The squeegee of our floor scrubber rises and falls on a rocker slung between the two frame rails. Each rail needs a hanger to hold one end of the rocker's pivot.

Take y forward from the rear axle and z up from the floor. The pivot is at y = 112, z = 150. The rail is 100 mm high, from z = 308.65 to 408.65, and its flat inner face is yours to weld to. The deck lies on top of the rail. The pivot screw has a 12 mm shoulder that seats on the hanger's inner face, and an M10 thread. The rocker's width will follow your plates. The axle tube, 50.8 mm in diameter, crosses at y = 0, z = 155.

When the actuator stalls, the more heavily loaded hanger sees 3,000 N fore and aft at the pivot. Two per machine, 1,000 a year.

The pivot hangs 159 mm below the rail, and its load is fore and aft, so the hanger is a flat plate in that plane, laser-cut from 9.53 mm S235.

Bending is worst where the plate leaves the rail: 3,000 N x 159 mm = 476 N m. The plate is about 102 mm wide there, so the section is 16,500 mm³ and the stress 29 MPa. That leaves plenty for knocks when the squeegee catches a threshold.

It narrows to 46 mm at its foot, 22 mm below the pivot. Most of the taper is on the rear edge, which keeps the plate well clear of the axle tube.

The top stops at z = 385. That gives 76 mm of overlap on the rail and leaves the upper edge open for a weld below the deck.

The M10 thread is cut straight into the plate. The same blank serves both rails.

The model, in CadQuery:

```python
"""Rocker hanger."""

import cadquery as cq

PLATE_10 = 9.53
ROCKER_PIVOT = (112, 150)

y, z = ROCKER_PIVOT
hanger = (
    cq.Workplane("YZ")
    .polyline([(y - 70, 385), (y - 70, 310), (y - 22, z - 22), (y + 24, z - 22), (y + 36, 385)])
    .close()
    .pushPoints([ROCKER_PIVOT])
    .circle(10 / 2)
    .extrude(PLATE_10)
)
hanger = hanger.edges(cq.selectors.NearestToPointSelector((PLATE_10 / 2, y - 70, 310))).fillet(20)
hanger = hanger.edges("|X and <Z").fillet(18)
hanger = hanger.edges("|X and >Z").fillet(5)

result = hanger
```
